Leads rise through a gap between two cable trays and enter the fixed end of an energy chain. The chain's upper run slides over this spot, so the leads need a roof that the chain can glide on.

Datum: the middle of the gap, at the trays' underside; y runs along the trays.
- The gap runs from y = -130 to +130. The trays are 194 mm wide inside, with 3 mm floor and walls.
- The outer wall has 5.5 mm holes at y = ±160, 32 mm up.
- The fixed chain ends at y = -230, its top 63 mm up. Its end tongue lies on the tray floor as far as y = -184, 188 mm wide and 6 mm thick.
- The next glide surface starts at y = 192, also 63 mm up.
- The leads reach 53 mm up.

The sliding chain is 190 mm wide over its pivots and presses with about 35 N. Make 30 a year.

The roof must be flush with its neighbours at 63 mm and open below. An upturned channel in 3 mm S235, laser-cut, bent twice and zinc plated, does both. Its underside is at 60 mm, 7 mm above the leads.

It runs from y = -228 to 190, leaving 2 mm to the chain and to the next surface. It is 190 mm wide, as wide as the chain over its pivots.

The two legs differ. The outer one lies against the tray's wall and holds two M5 clinch nuts, so the screws go in from outside without a hand under the roof. It stops 8 mm above the tray floor and so passes over the tongue. The inner leg stands on the floor and carries its share directly, 4 mm clear of the wall. Only its first 48 mm is cut away, also 8 mm high, for the tongue.

CAD program (CadQuery, mm):

```python
"""Glide bridge."""

import cadquery as cq


def both(half, middle=0):
    return middle - half, middle + half


def row(pitch, count, middle=0):
    return [middle + pitch * (k - (count - 1) / 2) for k in range(count)]


CLINCH_HOLE = 6.4
SHEET = 3  # trays
BEND_R = 3
TRAY_Z = 250
TRAY_W = 200
TRAY_L = 2500
TRAY_GAP = (4430, 4690)
TRAYS = row(TRAY_L, 4, TRAY_GAP[0] - 2 * TRAY_L) + row(TRAY_L, 4, TRAY_GAP[1] + 2 * TRAY_L)
GLIDE_W, GLIDE_H, GLIDE_GAP, GLIDE_START = 190, 52, 2, TRAY_GAP[1] + 60  # the next glide surface starts GLIDE_GAP past GLIDE_START
BRIDGE_SCREWS = [(y, 32) for y in both(1220)]
CHAIN = {"X": (188, 60, 100)}
TONGUE = 45
X_CHAIN_LOW = TRAY_Z + SHEET + CHAIN["X"][1] / 2
X_CHAIN_ENDS = (4330, 160)
GLIDE_Z = X_CHAIN_LOW + CHAIN["X"][1] / 2  # the top of the lower run, the bridge and the next glide surface

BRIDGE_Y = sum(TRAY_GAP) / 2
BRIDGE_NUTS = [(middle + y - BRIDGE_Y, z) for middle, (y, z) in zip(TRAYS[3:5], BRIDGE_SCREWS[::-1])]


def glide_way(span, nuts):
    """An upturned channel on which the upper run glides once it has passed the lower run's end.
    One leg is screwed to the tray's outer wall; the other stands on the tray's floor, clear of the inner wall."""
    wall, top = SHEET - TRAY_W / 2, GLIDE_Z - TRAY_Z
    end = wall + GLIDE_W
    bend = BEND_R + SHEET
    start = span[0] + GLIDE_GAP
    channel = (
        cq.Workplane("XZ", origin=(0, start, 0))
        .moveTo(wall, top - GLIDE_H)
        .lineTo(wall, top - bend)
        .tangentArcPoint((wall + bend, top), relative=False)
        .lineTo(end - bend, top)
        .tangentArcPoint((end, top - bend), relative=False)
        .lineTo(end, SHEET)
        .lineTo(end - SHEET, SHEET)
        .lineTo(end - SHEET, top - bend)
        .tangentArcPoint((end - bend, top - SHEET), relative=False)
        .lineTo(wall + bend, top - SHEET)
        .tangentArcPoint((wall + SHEET, top - bend), relative=False)
        .lineTo(wall + SHEET, top - GLIDE_H)
        .close()
        .extrude(start - span[1])
    )
    holes = (
        cq.Workplane("YZ", origin=(wall, 0, 0))
        .pushPoints(nuts)
        .circle(CLINCH_HOLE / 2)
        .extrude(SHEET)
    )
    return channel.cut(holes)


span = [y - BRIDGE_Y for y in (X_CHAIN_ENDS[0], GLIDE_START)]
notch = (
    cq.Workplane("XY", origin=(0, span[0], 0))
    .box(TRAY_W / 2, 2 * (TONGUE + 5), GLIDE_Z - TRAY_Z - GLIDE_H, centered=(False, True, False))
)  # over the chain's tongue
bridge = glide_way(span, BRIDGE_NUTS).cut(notch)

result = bridge
```
